A servo motor turns a large gear through your part, in an oil-filled case. Measure everything from the motor's flange face into the case. The motor shaft is 16 mm across and 30 long, with a 5 mm key. The cover that carries the motor is 24 thick and lets you through a 36 mm hole. The large gear has 170 teeth of module 1, 20°, lies from 50 to 64, and its centre is 93.5 mm away. At the far wall there's a ball bearing, 12 bore, from 114 to 124. The motor gives 6.4 N m, 13.5 at peak, at up to 3,000 rpm both ways. Dealers must be able to lift the motor out with your part on it. Volume: 1,000 a year.

Centres of 93.5 mm against 170 teeth leave 17 teeth, 19 mm over the tips. That is too small to bore for a 16 mm shaft, so pinion and shaft are one piece, with a 26 mm hub beside the teeth that is bored and keyed for the motor.

Peak torque gives 13.5/0.0085 = 1.6 kN at the teeth, 57 mm from the flange. Hung on the motor alone, that would bend its shaft, so the pinion runs on as a 14 mm shank to the far bearing. Its journal there is 11.99 mm and slides out when the motor is lifted. Torque stresses the 14 mm neck with 25 MPa. The 20° teeth also push the shafts apart, which makes the load 1.6/cos 20° = 1.7 kN. Bending between flange and bearing is about 1.7 × 57 × 62/119 = 50 N m, or about 190 MPa at 14 mm.

The teeth are 16 wide, 1 mm more than the gear at each side. They are hobbed, hardened and ground in 16MnCr5. The 14 mm shank lies below the tooth roots, and the 15 mm neck before the hub lets a 40 mm hob run out. The grinding wheel must be no larger than that either, or it strikes the hub.

Against solid metal a slotting tool can't run out, so the keyway ends in a groove in the bore, from 25 to 28 mm from the flange. The keyway's corners reach 21.2 mm across and the groove 22, which leaves 2 mm of hub around it. The key's end may lie in the groove. The bore goes on to 31 mm: a groove at its very end would leave a disc only 3 mm thick to carry the bending, there 50 × 34/57 = 30 N m, from the 14 mm neck out to the hub's wall.

The model, in CadQuery:

```python
"""Motor pinion. z runs out of the case toward the motor, whose flange face lies at z = 284."""

import math
import cadquery as cq

LEAD = 0.4
SNUG = 0.01
PINION_BEARING_BORE = 12
PINION_BEARING_WIDTH = 10
FLOAT = 1  # room between the shank's shoulder and the far bearing, as the motor locates the pinion
CASE_FLOOR = 170
CASE_FACE = 260
COVER_T = 24
MOTOR_PINION = (1, 17)  # module, teeth
THINNING = 0.03


def polar(r, angle):
    return r * math.cos(math.radians(angle)), r * math.sin(math.radians(angle))


def spun(points):
    """A body turned about z from points (r, z)."""
    return cq.Workplane("XZ").polyline(points).close().revolve(360, (0, 0), (0, 1))


def flank(module, teeth, thinner):
    """Radius and half angle of an involute tooth at its root, base, middle and tip."""
    pitch, angle = module * teeth / 2, math.radians(20)
    base, root, top = pitch * math.cos(angle), pitch - 1.25 * module, pitch + module
    low = max(base, root)

    def half(r):
        roll = math.acos(base / r)
        return math.degrees((math.pi * module / 2 - thinner) / (2 * pitch) + math.tan(angle) - angle - math.tan(roll) + roll)

    return [(root, half(low)), *((r, half(r)) for r in (low, (low + top) / 2, top))]


def toothed_wheel(gear, start, width):
    """A spur gear; a tooth lies on +x."""
    module, teeth = gear
    rows, step = flank(module, teeth, THINNING * module), 360 / teeth
    outline = cq.Workplane("XY", origin=(0, 0, start))
    for k in range(teeth):
        up, down = ([polar(r, k * step + way * half) for r, half in rows] for way in (-1, 1))
        outline = outline.lineTo(*up[0]) if k else outline.moveTo(*up[0])
        outline = (
            outline.lineTo(*up[1])
            .threePointArc(up[2], up[3])
            .lineTo(*down[3])
            .threePointArc(down[2], down[1])
            .lineTo(*down[0])
        )
    return outline.close().extrude(width)


COVER_X = CASE_FACE + COVER_T
LAY_WHEEL_X = 220
LAY_WHEEL_W = 14
PINION_FROM = CASE_FLOOR - PINION_BEARING_WIDTH
PINION_TO = COVER_X - 5
SHOULDER = CASE_FLOOR + FLOAT
TEETH_FROM = LAY_WHEEL_X - 1
TEETH_W = LAY_WHEEL_W + 2
HEAD_FROM = TEETH_FROM + TEETH_W + 15
BORE_FROM = COVER_X - 31

journal_r = (PINION_BEARING_BORE - SNUG) / 2
shank_r = 14 / 2
head_r = 26 / 2
bore_r = (16 - SNUG) / 2
groove_r = 22 / 2

shaft = spun([
    (0, PINION_FROM),
    (journal_r - LEAD, PINION_FROM),
    (journal_r, PINION_FROM + LEAD),
    (journal_r, SHOULDER),
    (shank_r - LEAD, SHOULDER),
    (shank_r, SHOULDER + LEAD),
    (shank_r, HEAD_FROM),
    (head_r - LEAD, HEAD_FROM),
    (head_r, HEAD_FROM + LEAD),
    (head_r, PINION_TO - LEAD),
    (head_r - LEAD, PINION_TO),
    (0, PINION_TO),
])

# the slotting tool runs out in the groove
bore = spun([
    (0, BORE_FROM),
    (bore_r, BORE_FROM),
    (bore_r, BORE_FROM + 3 - LEAD),
    (bore_r + LEAD, BORE_FROM + 3),
    (groove_r, BORE_FROM + 3),
    (groove_r, BORE_FROM + 6),
    (bore_r + LEAD, BORE_FROM + 6),
    (bore_r, BORE_FROM + 6 + LEAD),
    (bore_r, PINION_TO - LEAD),
    (bore_r + LEAD, PINION_TO),
    (0, PINION_TO),
])

PINION_KEYWAY = (5, 10.3, COVER_X - 26, COVER_X - 5)  # it ends within the groove
width, to, start, end = PINION_KEYWAY
keyway = cq.Workplane("XY", origin=(0, 0, start)).box(to, width, end - start, centered=(False, True, False))

result = (
    shaft
    .union(toothed_wheel(MOTOR_PINION, TEETH_FROM, TEETH_W))
    .cut(bore)
    .cut(keyway)
)
```
